- Fixed half of the folding joint of a drone's arm.
- Datum: joint face on the arm's axis; x out along the arm, y across; mm.
- Inboard it lies level between two decks 50 apart, held by M5 bolts at (−82, 21), (−138, 21), (−118, −21), (−138, −21).
- At the joint everything is rolled 20 degrees about x. There, an 8 mm fold pin stands at (−40, −33) and a 6 mm lever pin at (−6.5, 29.5).
- The arm's knuckle, 25.8 high with its bushes, turns 131 degrees on the fold pin. The lock lever is 32 wide.
- The arm's end face is 46 square. The lever pulls it home with 4.5 kN; thrust bends the joint with 95 N·m. No rattle allowed.
- A 16 mm cable loom runs through, and wraps the knuckle's back as the arm folds.
- Dust and pesticide.
- 600 a year.

Two directions meet in this piece: a level root and a head rolled 20 degrees. Milling from solid 6061-T6 gives both, with the pin holes true to the joint face.

The root is 52 × 50 mm and fills the gap between decks. Its cable way, 32 × 42 mm, leaves side walls 10 mm thick, and all four bolts run down inside them, so tightening crushes nothing.

The head is 46 mm square. A 26 mm fork takes the knuckle between 10 mm cheeks. The lever sits in a 32.4 mm gap between 6.8 mm lugs, where the pin bears with 4,500 / (2 × 6 × 6.8) = 55 MPa.

A full flat face would touch wherever it happened to be high. I cut it back 0.5 mm except at two corner pads on the lever's side, each about 12 × 8 mm, so the lock always seats the arm on the same points. A slot behind the knuckle gives the loom room to wrap.

CAD program (build123d, mm):

```python
"""Right hinge block. Drawn with z along the pins: the root is turned -20 degrees about x here, and lies level once the block is fitted."""

import functools
from build123d import *

HINGE_ROLL = 20  # the fold pins lean: front arms sink as they fold, rear arms rise
LEAD_IN = 0.5  # chamfer at the mouth of a seat
CLEAR = {3: 3.4, 4: 4.5, 5: 5.5, 6: 6.6}  # clearance holes, ISO 273 medium
FRAME_H = 50  # between the decks
HEAD_W, HEAD_L, HEAD_FILLET, CABLE_BORE, CABLE_MOUTH = 46, 61, 5.5, 32, 1.5
ROOT_W, ROOT_L, ROOT_WAY = 52, 146, (32, 42)
LEG_BOLTS, ROOT_BOLTS = [(-82, 21), (-138, 21)], [(-118, -21), (-138, -21)]
FOLD_PIN, FOLD_PIN_D, KNUCKLE_R = (-40, -33), 8, 8.5
FORK_GAP = 26
LOOM_SLOT = (-53, -9)
FORK_SAW = (63, -47)
LEVER_PIN = (-6.5, 29.5)
LEVER_PIN_D = 6
LUG_R = 6.5
LEVER_GAP = 32.4
DOWEL_GRIP = 0.02
JOINT_PADS, JOINT_RELIEF = (11, 15), 0.5  # the block bears on the arm's end face only at both corners of the lever's side: the pads' inner edges
DOWN = (Align.CENTER, Align.CENTER, Align.MAX)
CUT = Mode.SUBTRACT
FLIP = Rot(180, 0, 0)


def lead_in(d, size=LEAD_IN):
    """The chamfer at the mouth of a hole that runs down from the present locations."""
    Cone(d / 2, d / 2 + size, size, align=DOWN, mode=CUT)


def hinge_block(roll):
    """The fixed half: a head with the fork and the lever's lugs, on a root that lies level between the decks."""
    half, level, (saw, last) = HEAD_W / 2, Rot(-roll, 0, 0), FORK_SAW
    with BuildPart() as block:
        with BuildSketch() as plan:
            Rectangle(HEAD_L, HEAD_W, align=(Align.MAX, Align.CENTER))
            with Locations((-HEAD_L - 5, 0)):
                Rectangle(10, 70)
            for (x, y), r in ((FOLD_PIN, KNUCKLE_R), (LEVER_PIN, LUG_R)):
                with Locations((x, y)):
                    Circle(r)
                with Locations((x, y / 2)):
                    Rectangle(2 * r, abs(y))
            fillet(plan.vertices().filter_by(lambda v: abs(abs(v.Y) - half) < 0.01 and v.X < -2), HEAD_FILLET)
        extrude(amount=half, both=True)
        with BuildSketch(Plane.YZ.offset(HEAD_FILLET - HEAD_L)):
            Rectangle(100, 100)
            RectangleRounded(ROOT_W, FRAME_H, 3, rotation=-roll, mode=CUT)
        extrude(amount=-20, mode=CUT)
        with BuildSketch(Plane.YZ.offset(-HEAD_L)):
            RectangleRounded(ROOT_W, FRAME_H, 3, rotation=-roll)
        extrude(amount=HEAD_L - ROOT_L)
        with BuildSketch():
            with Locations((last + 30, -half - saw / 2)):
                SlotCenterToCenter(60, saw)
        extrude(amount=FORK_GAP / 2, both=True, mode=CUT)
        with Locations((0, half + 10, 0)):
            Box(50, 20, LEVER_GAP, mode=CUT)
        with BuildSketch(Plane.XZ.offset(-LOOM_SLOT[1])):
            RectangleRounded(-2 * LOOM_SLOT[0], FORK_GAP, 5.5)
        extrude(amount=half, mode=CUT)
        with BuildSketch(Plane.YZ.offset(-HEAD_L - 5)):  # the cables' way
            RectangleRounded(*ROOT_WAY, 11, rotation=-roll)
        extrude(amount=-ROOT_L, mode=CUT)
        with Locations(Plane.YZ):
            Cylinder(CABLE_BORE / 2, HEAD_L + 6, align=DOWN, mode=CUT)
            lead_in(CABLE_BORE, CABLE_MOUTH)
        with BuildSketch(Plane.YZ):
            Rectangle(2 * HEAD_W, HEAD_W)
            with Locations(*[(JOINT_PADS[0] + half, end * (JOINT_PADS[1] + half)) for end in (-1, 1)]):
                Rectangle(HEAD_W, HEAD_W, mode=CUT)
        extrude(amount=-JOINT_RELIEF, mode=CUT)
        for at, d in ((FOLD_PIN, FOLD_PIN_D), (LEVER_PIN, LEVER_PIN_D - DOWEL_GRIP)):
            with Locations(at):
                Cylinder(d / 2, HEAD_W, mode=CUT)
                with Locations(Pos(0, 0, half), FLIP * Pos(0, 0, half)):
                    lead_in(d)
        with Locations(*[level * Pos(x, y) for x, y in LEG_BOLTS + ROOT_BOLTS]):
            Cylinder(CLEAR[5] / 2, FRAME_H, mode=CUT)
    return block.part


@functools.cache
def make_hinge_block_a():
    return hinge_block(HINGE_ROLL)


result = make_hinge_block_a()
```
